Retainer for the battery of a reception robot, taken off by a dealer whenever the pack is changed. The pack weighs 2.5 kg and is 100 mm wide. In a van, bumps can throw it backward with 75 N; it must not climb out upward either.

Datum: midway between two M4 threads in the rear faces of two columns, 130 mm apart. The columns are 20 wide. The pack's end stands 37 mm behind those faces, and its top is 23.5 mm above the threads. A foam pad, 80 × 20 and 4 thick, goes between retainer and pack and should be squeezed by a quarter.

Everything comes in from behind through a hatch 156 wide, reaching from 79 below the datum to 43 above it. Column positions vary by up to a millimetre. 300 a year.

One bent strip can do both jobs: hold the pack forward and hold it down. I make it from 1.5 mm S235, laser cut and folded, 22 mm high. From an ear on each column it runs back beside the pack with 2.5 mm clearance, then across the end. The cross piece stands 3 mm off the pack, which squeezes the 4 mm foam by a quarter.

In the middle, 84 mm of the strip turns up and then forward as a lip. It lies on the pack's top edge and covers about 18 mm of it.

At 75 N each ear takes 37.5 N, about 12 mm from its screw to the bend: 37.5 × 12 / 6.2 = 73 MPa across the screw hole, well inside mild steel's 235.

The ears end at ±74, so the strap is 148 wide and passes the 156 mm hatch. Their holes are 5.5 for M4 screws, to take up the columns' tolerance. The ears' corners are rounded to 4 mm for the hands that reach in.

CAD program (FreeCAD, mm):

```python
"""Battery strap. From the rear uprights round the pack's end, with a lip over it. Origin: between its screws."""

import FreeCAD as App
import Part
from FreeCAD import Vector

CHASSIS_Z = 97
CHASSIS_T = 6
CHASSIS_TOP = CHASSIS_Z + CHASSIS_T
BATTERY, BATTERY_Y, MAT = (100, 162, 100), 21, 5  # the pack's width, length and height; how far its middle lies behind the robot's axis; the mat under it
TRAY_T = 1.5
BATTERY_Z = CHASSIS_TOP + TRAY_T + MAT
UPRIGHT, UPRIGHT_X, UPRIGHT_Y = 20, 65, 55
RETAINER_Z = 186


def bent(path, thickness):
    """Section of a strip bent at right angles, inner radius one thickness; path is its middle line."""
    def side(shift):
        points = [Vector(x, y, 0) for x, y in path]
        directions = [(b - a).normalize() for a, b in zip(points, points[1:])]
        normals = [Vector(-d.y, d.x, 0) for d in directions]
        return [p + n * shift for p, n in zip(points, [normals[0], *(a + b for a, b in zip(normals, normals[1:])), normals[-1]])]

    left, right = side(thickness / 2), side(-thickness / 2)
    left_radii, right_radii = [0] * len(path), [0] * len(path)
    for k in range(1, len(path) - 1):
        turns_left = (left[k] - left[k - 1]).cross(left[k + 1] - left[k]).z > 0
        left_radii[k] = thickness if turns_left else 2 * thickness
        right_radii[k] = 2 * thickness if turns_left else thickness

    corners = left + right[::-1]
    radii = left_radii + right_radii[::-1]
    starts, ends = [], []
    for k, (corner, radius) in enumerate(zip(corners, radii)):
        following = corners[(k + 1) % len(corners)]
        starts.append(corner + (corners[k - 1] - corner).normalize() * radius)
        ends.append(corner + (following - corner).normalize() * radius)

    edges = []
    for k, (corner, radius) in enumerate(zip(corners, radii)):
        edges.append(Part.LineSegment(ends[k - 1], starts[k]).toShape())
        if radius:
            center = starts[k] + ends[k] - corner
            middle = center + (corner - center).normalize() * radius
            edges.append(Part.Arc(starts[k], middle, ends[k]).toShape())
    return Part.Face(Part.Wire(edges))


BACK_Y = UPRIGHT_Y + UPRIGHT / 2
PAD, STRAP_W = (80, 20, 4), 22
STRAP_Y = BATTERY_Y + BATTERY[1] / 2 + 0.75 * PAD[2]

half, ear, back = BATTERY[0] / 2 + 2.5 + TRAY_T / 2, UPRIGHT_X + 9, STRAP_Y - BACK_Y + TRAY_T / 2
lip = BATTERY_Z + BATTERY[2] + TRAY_T / 2 - RETAINER_Z

section = bent([(-ear, TRAY_T / 2), (-half, TRAY_T / 2), (-half, back), (half, back), (half, TRAY_T / 2), (ear, TRAY_T / 2)], TRAY_T)
section.translate(Vector(0, 0, -STRAP_W / 2))
strap = section.extrude(Vector(0, 0, STRAP_W))
strap = strap.makeFillet(4, [e for e in strap.Edges
                             if abs(e.CenterOfMass.x) > UPRIGHT_X and abs(e.tangentAt(e.FirstParameter).y) > 0.99])

lip_w = 2 * (BATTERY[0] / 2 - 8)
section = bent([(back, 0), (back, lip), (back - 22, lip)], TRAY_T)
section.Placement = App.Placement(Vector(-lip_w / 2, 0, 0), App.Rotation(Vector(1, 1, 1), 120))  # x along y, y along z
strap = strap.fuse(section.extrude(Vector(lip_w, 0, 0))).removeSplitter()

for s in (-1, 1):
    strap = strap.cut(Part.makeCylinder(2.75, 4 * TRAY_T, Vector(s * UPRIGHT_X, -2 * TRAY_T, 0), Vector(0, 1, 0)))

result = strap
Part.show(result)
```
